Two small discs on one shaft are linked by a pair of rods, so that tilting the upper disc tilts the lower one. The trouble is that their hinge lines differ by 48° seen from above. This part is the core of one rod; stiff skins will follow its outline on both sides.

The discs' mid-planes are 3.1 mm apart, and both are 0.235 mm thick. Each has a seat 1.0 mm wide, centred 2.55 mm from the shaft's axis and square to the radius there. The two seats are 48° apart round the shaft. Each has a mortise of 0.65 × 0.265 mm right through it.

The lower disc tilts 11.4° under the rod and takes it up and down by 0.42 mm. The rod spins at up to 32,000 rpm, where its own weight pulls outward with 0.06 N. 40 a year are needed.

Two flat panels, each square to its own seat's radius, meet in an upright line. So the core is one flat piece of film with a single fold of 48°. The fold stands 2.55 × tan 24° = 1.135 mm from the middle of each seat, and it is 1.0 mm tall.

PET of 0.0203 mm folds on a 0.1 mm inside radius without being cut, and it holds the skins in line while the angle is fixed. Laser cutting makes the outline in the flat.

Each panel ends in a shoulder 1.0 mm wide that rests on its seat, and a tenon 0.55 mm wide that passes through and stands 0.2 mm proud for glue. Its tip is chamfered by 0.08 mm to find the mortise. The upper panel's lower edge climbs from 0.35 to 0.8 mm above the lower disc's mid-plane, so that it stays clear when the disc tilts.

The model, in CadQuery:

```python
"""Rod film. Joins the two panels by the upright fold that sets the angle between them.

The origin lies where the panels' mid-planes meet, level with the lower disc's mid-plane; the shaft's axis stands at X = KNEE_X, Y = ROD_R.
"""

from math import radians, tan
import cadquery as cq

FACE = 0.095
FILM = 0.0203
BOND = 0.0125  # epoxy sheet adhesive, tacked to each face and cut with it, so that none lies on a flexure
STACK = 2 * (FACE + BOND) + FILM
PLATE_GAP = 3.1
PHASE = 42  # 90 less the angle between the two discs' hinge lines
SEAT_WIDTH = 1.0
ROD_R = 2.55  # from the shaft's axis to a rod's film
TENON_WIDTH = 0.55
TENON_PROUD = 0.2
TENON_LEAD_IN = 0.08
KNEE_ANGLE = 90 - PHASE
KNEE_X = ROD_R * tan(radians(KNEE_ANGLE / 2))
FOLD_R = 0.1  # inside radius of the middle fold
FOLD_MID_R = FOLD_R + FILM / 2
KNEE_TANGENT = FOLD_MID_R * tan(radians(KNEE_ANGLE / 2))
LOWER_LENGTH, UPPER_LENGTH = KNEE_X + SEAT_WIDTH / 2, 2.25
PANEL_FOOT, PANEL_TOP = 0.35, 1.35
HEEL_FROM, HEEL_RISE = 0.3, 0.8  # keeps the upper panel clear of the lower disc at full tilt
RISER_RUN, RISER_HEAD = 0.75, 0.3  # the riser leans back over its panel, to the upper disc's seat


def tenon_corners(shoulder, way):
    """A tenon that runs from a shoulder at that height through a seat, upward (1) or downward (-1)."""
    end = shoulder + way * (STACK + TENON_PROUD)
    side = [(TENON_WIDTH / 2, shoulder), (TENON_WIDTH / 2, end - way * TENON_LEAD_IN), (TENON_WIDTH / 2 - TENON_LEAD_IN, end)]
    return [*[(KNEE_X + way * x, z) for x, z in side], *[(KNEE_X - way * x, z) for x, z in reversed(side)]]


def lower_panel_corners(start):
    heel, shoulder = LOWER_LENGTH - SEAT_WIDTH, STACK / 2
    return [(start, PANEL_FOOT), (heel, PANEL_FOOT), (heel, shoulder), *tenon_corners(shoulder, -1), (LOWER_LENGTH, shoulder),
            (LOWER_LENGTH, PANEL_TOP), (start, PANEL_TOP)]


def upper_panel_corners(start):
    near, far, shoulder = KNEE_X - SEAT_WIDTH / 2, KNEE_X + SEAT_WIDTH / 2, PLATE_GAP - STACK / 2
    riser = UPPER_LENGTH - RISER_RUN
    return [(start, PANEL_FOOT), (HEEL_FROM, PANEL_FOOT), (UPPER_LENGTH, HEEL_RISE), (UPPER_LENGTH, PLATE_GAP - PANEL_TOP), (far, shoulder - RISER_HEAD),
            (far, shoulder), *tenon_corners(shoulder, 1), (near, shoulder), (near, shoulder - RISER_HEAD), (riser, PLATE_GAP - PANEL_TOP),
            (riser, PANEL_TOP), (start, PANEL_TOP)]


lower_panel = cq.Workplane("XZ").polyline(lower_panel_corners(KNEE_TANGENT)).close().extrude(FILM / 2, both=True)
fold = (
    cq.Workplane("YZ", origin=(KNEE_TANGENT, 0, 0))
    .moveTo(0, (PANEL_FOOT + PANEL_TOP) / 2)
    .rect(FILM, PANEL_TOP - PANEL_FOOT)
    .revolve(KNEE_ANGLE, (FOLD_MID_R, 0, 0), (FOLD_MID_R, -1, 0))
)
upper_panel = (
    cq.Workplane("XZ")
    .polyline(upper_panel_corners(KNEE_TANGENT))
    .close()
    .extrude(FILM / 2, both=True)
    .rotate((0, 0, 0), (0, 0, 1), 180 - KNEE_ANGLE)
)

result = lower_panel.union(fold).union(upper_panel)
```
